The rear covers of a rover's camera head are held by four posts that stand on the back of a 4 mm camera plate. Each post ends 134 mm behind that plate, where a cover's 4 mm thick screw seat rests on it. Both joints use M3 x 10 screws, one from the front through the plate and one from the back through the cover. Someone may push or lift the head by its covers, so every post must take 25 N sideways at its free end. Cables are tied or taped to the posts. Eight posts a year are needed, for outdoor use.

An 8 mm round bar, 134 mm long, with an M3 thread in each end is all this needs. At the camera plate, 25 N × 134 mm is 3.4 N m. Round the 3 mm thread the bar sees 68 MPa, well within 6061-T6.

The joint matters more than the bar. The post tips about its rim, 4 mm from the screw, so the screw feels 3.4 / 0.004 = 850 N, which a tightened M3 holds. A thinner post would raise that pull in proportion.

Each screw enters 6 mm. The threads are 12 mm deep, so a slightly longer screw still clamps. The bar is faced to length on a lathe so that both ends are square and the covers' four seats lie in one plane. A smooth round surface is also kind to tied cables.

CAD program (build123d, mm):

```python
"""Head stay."""

from build123d import *

BENCH_Y = -44
STAY_D = 8
STAY_Y = 90
PITCH = {2: .4, 2.5: .45, 3: .5, 4: .7, 5: .8}
UP, DOWN = (Align.CENTER, Align.CENTER, Align.MIN), (Align.CENTER, Align.CENTER, Align.MAX)
CUT = Mode.SUBTRACT


def rod(d, z0, z1, mode=Mode.ADD):
    with Locations((0, 0, z0)):
        Cylinder(d / 2, z1 - z0, align=UP, mode=mode)


def facing(point, normal, across=None):
    return Location(Plane(point, x_dir=across, z_dir=normal))


def drill(places, d, depth):
    """Holes that enter against each place's z."""
    with Locations(*places):
        Cylinder(d / 2, depth, align=DOWN, mode=CUT)


def tap(places, d, depth):
    """Blind threads, with the tap drill three pitches deeper."""
    drill(places, d, depth)
    drill(places, d - PITCH[d], depth + 3 * PITCH[d])


d = STAY_D
length = STAY_Y - BENCH_Y
thread = 3

with BuildPart() as stay:
    rod(d, 0, length)
    tap([facing((0, 0, 0), (0, 0, -1)), Pos(0, 0, length)], thread, 12)

result = stay.part
```
